- A threaded outlet for the underside of a 5 L spray tank on a drone.
- Tank: HDPE, 3 mm wall, flat round the outlet, with a 22 mm hole. The joint has to be as tight and as chemical-proof as the tank itself.
- Datum: the hole's centre, on the tank's outer face.
- Hose elbow: G3/8 male thread, 8 mm long, with a hexagon of 20 mm across flats that seals by an O-ring on the face round the thread. Tightened with up to 5 N m.
- A strainer 14 mm across stands on the elbow, reaches into the tank, and comes out with it for cleaning.
- A metal bracket's edge lies 20 mm from the centre.
- The tank should drain to the last drop.
- 200 a year.

Only the tank's own plastic welds to it, so the boss is HDPE. It is round, and can therefore be spin-welded without a gasket or glue. At 200 a year, turning from rod needs no tool.

The flange is 32 mm across. It leaves 4 mm to the bracket and gives a weld ring of about 420 mm² round the hole. The elbow's 5 N m shears that ring with about 1 MPa. Its lower face is wide enough for the hexagon, 23 mm over its corners, and for the O-ring.

The flange is 10 mm deep, so the 8 mm thread has its full length. A 21.8 mm spigot centres the boss in the hole. It is 3 mm high, level with the tank's floor, and holds no liquid back.

The G3/8 thread goes right through, and the 14 mm strainer passes it.

The model, in build123d:

```python
"""Outlet boss."""

from build123d import *

TANK_WALL = 3
OUTLET_HOLE = 22
OUTLET_D = 32
OUTLET_H = 10
OUTLET_SPIGOT_D = OUTLET_HOLE - 0.2
G38_D = 16.66
BOTTOM = (Align.CENTER, Align.CENTER, Align.MIN)
TOP = (Align.CENTER, Align.CENTER, Align.MAX)

with BuildPart() as boss:
    Cylinder(OUTLET_D / 2, OUTLET_H, align=TOP)
    Cylinder(OUTLET_SPIGOT_D / 2, TANK_WALL, align=BOTTOM)
    Hole(G38_D / 2)

result = boss.part
```
